This plate closes a CF40 vacuum port and carries a thermocouple feedthrough. Heights are from the sealing face, positive towards the air.

- Port: ISO 3669 CF40, 70 mm across, 12.7 thick, six M6 bolts on 58.7. Copper gasket 48.15 x 37 x 2; knife tip on 41.9, 0.65 below the face.
- A Kovar tube, 18.5 outside with a 0.5 wall, passes through the centre. Its chamber end is at height 1.2 and must join the plate helium-tight, with no gas pocket on the vacuum side.
- A steel neck, 20.45 across, seats 3 deep in the air face, is laser welded there in stitches, and brings 100 N sideways, acting 50 above that face.
- The gasket must be open to leak testing from the rim.
- Baked to 450 °C, 1e-10 mbar inside.
- 400 a year.

The hard part is a tight joint between a thick plate and a thin tube that hardly expands. In 304L the mismatch at 450 °C is about 0.05 mm on the radius. A trench 2.5 wide and 4 deep round the 18.6 port leaves a lip 0.5 thick, which flexes with the tube. Tube and lip end flush at 1.2, so one edge weld on the vacuum side seals them and the gap behind it opens to air.

I turn the plate from a forged 304L blank, since the inclusions in rolled bar run along its axis and could leak from air to vacuum. The knife edge has a 20° flank outside; its root is turned to R0.75 in the same setting, which still clears the gasket at its 1 mm seating depth. Two grooves, 2 wide and 1.4 deep, run from the rim into the recess between bolts for helium, and stop short of the knife. A 20.5 counterbore takes the neck with 0.05 play. A fine line, 0.5 wide, runs round the rim.

CAD program (build123d, mm):

```python
"""Flange."""

from math import radians, tan
from build123d import *

FLANGE_D, FLANGE_T, FLANGE_CHAMFER = 69.9, 12.7, 0.7
BOLT_CIRCLE, BOLT_HOLE, BOLTS = 58.7, 6.7, 6
EDGE = 0.2  # broken edges
LINE_W, LINE_DEPTH = 0.5, 0.15  # line round the rim, as fine as the narrowest blade
RECESS_D, FLOOR = 48.3, 1.2  # seat of the CF40 copper gasket
KNIFE_D, KNIFE_DEPTH, KNIFE_FLANK, KNIFE_BACK = 41.9, 0.65, 20, 70  # CF40 knife edge
ROOT_DEPTH = KNIFE_DEPTH + (RECESS_D - KNIFE_D) / 2 * tan(radians(KNIFE_FLANK))
ROOT_FILLET = 0.75  # where flank meets wall; turned with a smaller nose radius, and clear of the gasket
KNIFE_FOOT_D = KNIFE_D - 2 * (FLOOR - KNIFE_DEPTH) / tan(radians(KNIFE_BACK))
LEAK_W, LEAK_DEPTH, LEAK_ANGLE = 2, 1.4, 30  # two leak-test grooves, midway between bolts
PORT_D = 18.6  # takes the Kovar tube
SOCKET_D, SOCKET_DEPTH = 20.5, 3  # takes the steel neck on the air side
LIP, TRENCH_W, TRENCH_DEPTH = 0.5, 2.5, 4  # the weld lip is as thin as the tube, and flexes with it in a bake
TRENCH_R = PORT_D / 2 + LIP + TRENCH_W / 2
UP = (Align.CENTER, Align.CENTER, Align.MIN)


def circle(part, d, z):
    """The round edge of diameter d at height z."""
    return [e for e in part.edges().filter_by(GeomType.CIRCLE) if abs(e.radius - d / 2) + abs(e.arc_center.Z - z) < 1e-3]


with BuildPart() as flange:
    Cylinder(FLANGE_D / 2, FLANGE_T, align=UP)
    chamfer(flange.edges().filter_by(GeomType.CIRCLE), FLANGE_CHAMFER)
    with BuildSketch(Plane.XZ):  # gasket recess with the knife edge, relief round the weld lip, line round the rim
        Polygon((0, 0), (RECESS_D / 2, 0), (RECESS_D / 2, ROOT_DEPTH),
                (KNIFE_D / 2, KNIFE_DEPTH), (KNIFE_FOOT_D / 2, FLOOR), (0, FLOOR), align=None)
        with Locations((TRENCH_R, FLOOR + TRENCH_DEPTH / 2)):
            Rectangle(TRENCH_W, TRENCH_DEPTH)
        with Locations((FLANGE_D / 2, FLANGE_T / 2)):
            Rectangle(2 * LINE_DEPTH, LINE_W)
    revolve(axis=Axis.Z, mode=Mode.SUBTRACT)
    fillet(circle(flange, RECESS_D, ROOT_DEPTH), ROOT_FILLET)
    with Locations((0, 0, FLANGE_T)):
        CounterBoreHole(PORT_D / 2, SOCKET_D / 2, SOCKET_DEPTH)
    chamfer(circle(flange, PORT_D, FLANGE_T - SOCKET_DEPTH), EDGE)
    for face in (Plane.XY.offset(FLANGE_T), Plane.XY.rotated((180, 0, 0))):
        with Locations(face), PolarLocations(BOLT_CIRCLE / 2, BOLTS):
            CounterSinkHole(BOLT_HOLE / 2, BOLT_HOLE / 2 + EDGE, counter_sink_angle=90)
    with BuildSketch():  # leak-test grooves, which stop short of the knife edge
        with PolarLocations((RECESS_D + FLANGE_D) / 4, 2, LEAK_ANGLE):
            SlotCenterToCenter((FLANGE_D - RECESS_D) / 2, LEAK_W)
    extrude(amount=LEAK_DEPTH, mode=Mode.SUBTRACT)

result = flange.part
```
